Two wooden drumsticks turn side by side on one fixed stainless wire. Each needs a bearing that also keeps it in its place along the wire.

- Wire: 2 mm, between two plates whose inner faces are 26 mm apart.
- Sticks: 3 mm thick, with a 4 mm hole, centres 22 mm apart and midway between the plates. Each outer face is thus 0.5 mm from its plate and must never rub on it.
- The tip is 123 mm from the wire and may wander sideways by 1 mm at most.
- Load: 15 N across the wire.
- Motion: about 46° to and fro, up to 4 times a second per stick, at 600°/s.
- A drop of oil at assembly; dry rooms.
- 20 a year, two per product.

Sideways wander sets the length. With 0.05 mm of play, a bearing only as long as the stick is thick would let the tip move 0.05 × 123 / 3 = 2 mm. At 12.8 mm it is 0.5 mm to either side. A hub can also slide up to 0.3 mm along the wire from its place, which makes 0.8 mm at most.

That length also does the spacing. Two hubs fill the 26 mm between the plates but for 0.4 mm, so they locate each other and no washers are needed.

I turn the hub from free-cutting brass, which runs well on stainless steel with a little oil, and ream the bore to 2.05 mm. The seat is 3.95 mm across for glue in the stick's 4 mm hole, with a 0.3 mm chamfer. It is 3.4 mm long, so it stands 0.4 mm out of the stick, and brass meets the plate before wood does. Beyond it the hub grows to 5 mm, and the shoulder sets the stick's position. Mean bearing pressure is only 15 / (2.05 × 12.8) = 0.6 MPa, but the stick sits at one end of the hub. Taken at the middle of the stick, 1.9 mm from that end, the load bears on about 3 × 1.9 = 5.7 mm and peaks at 2 × 15 / (2.05 × 5.7) = 2.6 MPa, still light for oiled brass.

The part in build123d (millimetres):

```python
"""Stick hub. Glued in its stick up to the shoulder. Its end at z = 0 runs against the plate, the other against the second stick's hub."""

from build123d import *

BOARD = 3  # thickness of a stick
STICK_PITCH = 22
SIDE_GAP = 0.5  # between stick and plate, kept by the hubs' ends
WIRE_BORE = 2.05
EPOXY_PLAY = 0.05
LEAD_IN = 0.3
TOWER_W = STICK_PITCH + BOARD + 2 * SIDE_GAP
STICK_HUB_D, STICK_HUB_SEAT_D, STICK_HUB_PLAY = 5, 4, 0.1
STICK_HUB_L, STICK_HUB_SEAT_L = TOWER_W / 2 - 2 * STICK_HUB_PLAY, BOARD + SIDE_GAP - STICK_HUB_PLAY
UP = (Align.CENTER, Align.CENTER, Align.MIN)

with BuildPart() as hub:
    Cylinder((STICK_HUB_SEAT_D - EPOXY_PLAY) / 2, STICK_HUB_SEAT_L, align=UP)
    chamfer(hub.edges().group_by(Axis.Z)[0], LEAD_IN)
    with Locations((0, 0, STICK_HUB_SEAT_L)):
        Cylinder(STICK_HUB_D / 2, STICK_HUB_L - STICK_HUB_SEAT_L, align=UP)
    Hole(WIRE_BORE / 2)

result = hub.part
```
